A lidar looks out through a slot round a serving robot's base, and behind it lie open circuit boards. This part keeps splashes and fingers from them. The origin is the robot's centre on the floor, y rearward. The deck's top is at z 229. The lidar's head, 52 mm across, stands at y −172, reaches z 260 and needs the full half circle ahead. A hanging cone closes the slot from above; its foot is at z 258, and it is 238 mm in radius inside at z 264. A computer on the deck reaches z 271. Speakers at x ±197 face outward and must be heard. A light ring has 3 mm thick lugs on the deck, with M4 screws at 200 mm radius, 55 and 145 degrees to each side of straight ahead; this part shares them. The ring's inner wall surrounds this part with 0.5 mm of play; its roof is at z 240, and a kerb on it reaches z 243 along the joint, which is filled with sealant. The lidar's cable crosses at x 72, and the leads of the ring's LED strips at 116 degrees on the +x side; the ring has a gap for them on both sides. Quantity: 2,000 a year.

The guard is a wall with a brim, 2 mm thick, moulded in ABS so that lugs, slits and cable gaps come with it.

In plan the wall is a circle of 209.5 mm radius, cut off flat at y −135.5. The flat stands about 10 mm behind the lidar's head, so nothing blocks the half circle ahead. The brim lies at z 262 to 264, which leaves 2 mm over the lidar. It reaches 237 mm, 1 mm short of the cone, and its edge hides above the cone's foot. Inside the wall the top is open, because the computer stands higher.

Five slits on each side, at a pitch of 10, let the speakers out. They are 5 mm wide at the foot and narrow to 2.5 mm at their top, z 253. The light ring covers them up to z 243, so the sound leaves by their upper 10 mm, about 150 mm² a side. The lugs lie on the light ring's, under the same screws. Their holes are slots 2 mm longer than wide and point at the centre, so the hoop stays centred whatever the moulding shrinks.

The model, in CadQuery:

```python
"""Slot guard. The black wall and ceiling of the lidar's slot; they keep splashes and fingers from the boards."""

import math
import cadquery as cq

WALL = 3
THIN_ROOT_R = 1
SHRINK_SLOT = 2  # the length by which a slot lets a wide moulding be larger or smaller than its steel plate
DRUM_Z = 232


def pair(x, y):
    return [(-x, y), (x, y)]


HANDS = (-1, 1)
CLEAR = {2: 2.4, 3: 3.4, 4: 4.5, 5: 5.5, 6: 6.6, 8: 9}
DECK_TOP = DRUM_Z - WALL
LIDAR_TIE = (72, -100)
LIGHT_R = (210, 244)
LIGHT_WALL = 3
GUARD_R, GUARD_Y, GUARD_TOP, GUARD_T, GUARD_BRIM_R = 209.5, -135.5, 264, 2, 237
GUARD_CORNER_R = 12
LIGHT_SCREW_R, LIGHT_ANGLES = 200, (-145, -55, 55, 145)
LIGHT_GAP_ANGLE = 116


def level(z):
    return cq.Workplane("XY", origin=(0, 0, z))


def turned(body, angle):
    """A body turned about the drum's axis."""
    return body.rotate((0, 0, 0), (0, 0, 1), angle)


def pad(at, size, depth, grow=0, draft=0):
    """A rounded rectangle (width, height, corner) drawn up from a point."""
    outline = (
        cq.Sketch()
        .rect(size[0] + 2 * grow, size[1] + 2 * grow)
        .vertices()
        .fillet(size[2] + grow)
    )
    return cq.Workplane("XY", origin=at).placeSketch(outline).extrude(depth, taper=draft)


def edges_at(body, z):
    return body.edges().filter(lambda edge: all(abs(edge.positionAt(t).z - z) < 0.01 for t in (0, 0.5, 1)))


def lead_ways():
    """Gaps under the light ring's inner wall, for the strips' leads."""
    return [turned(pad((0, -LIGHT_R[0], DECK_TOP), (60, 12, 1), 5, draft=3), hand * LIGHT_GAP_ANGLE) for hand in HANDS]


def ring_lugs(z, thick, grow=0, draft=0):
    """The lugs by which light ring and slot guard are screwed down together."""
    return [turned(pad((0, -LIGHT_SCREW_R - 2, z), (12, 20, 1), thick, grow, draft), angle) for angle in LIGHT_ANGLES]


def lidar_way():
    """The gap for the lidar's cable, under the roof."""
    return pad((LIDAR_TIE[0], GUARD_Y, DECK_TOP), (16, 12, 1), 7, draft=3)


def ring_slots():
    """The screws' slots in light ring and slot guard; they keep both hoops centred."""
    slot = (
        level(DECK_TOP)
        .center(0, -LIGHT_SCREW_R)
        .slot2D(SHRINK_SLOT + CLEAR[4], CLEAR[4], 90)
        .extrude(LIGHT_WALL + GUARD_T)
    )
    return [turned(slot, angle) for angle in LIGHT_ANGLES]


def guard_room(inset=0):
    """What the slot guard closes in: the deck behind the lidar."""
    radius, y = GUARD_R - inset, GUARD_Y + inset
    # centre of the rounded corner, and the point where it meets the large arc
    reach = GUARD_R - GUARD_CORNER_R
    corner_y = GUARD_Y + GUARD_CORNER_R
    corner_x = math.sqrt(reach**2 - corner_y**2)
    end_x, end_y = corner_x * radius / reach, corner_y * radius / reach
    return (
        level(DECK_TOP)
        .moveTo(-corner_x, y)
        .lineTo(corner_x, y)
        .tangentArcPoint((end_x, end_y), relative=False)
        .threePointArc((0, radius), (-end_x, end_y))
        .tangentArcPoint((-corner_x, y), relative=False)
        .close()
        .extrude(GUARD_TOP - DECK_TOP, taper=-1.5)
    )


def guard_notches():
    """Gaps in the guard's foot: for the strips' leads, the lidar's cable and the speakers' sound."""
    slits = [pad((x, y, DECK_TOP), (16, 5, 2), 24, draft=3) for along in range(-20, 21, 10) for x, y in pair(GUARD_R, along)]
    return [*lead_ways(), lidar_way(), *slits]


brim = level(GUARD_TOP - GUARD_T).circle(GUARD_BRIM_R).extrude(GUARD_T)
guard = guard_room().union(brim).cut(guard_room(GUARD_T))

for z, radius in ((GUARD_TOP - GUARD_T, THIN_ROOT_R), (GUARD_TOP, THIN_ROOT_R + GUARD_T)):
    guard = edges_at(guard, z).filter(lambda edge: not edge.IsClosed()).fillet(radius)

for lug in ring_lugs(DECK_TOP + LIGHT_WALL, GUARD_T, 1.5):
    guard = guard.union(lug.intersect(guard_room(GUARD_T / 2)))

for gap in ring_lugs(DECK_TOP, LIGHT_WALL, 0.6, 3) + guard_notches() + ring_slots():
    guard = guard.cut(gap)

result = guard
```
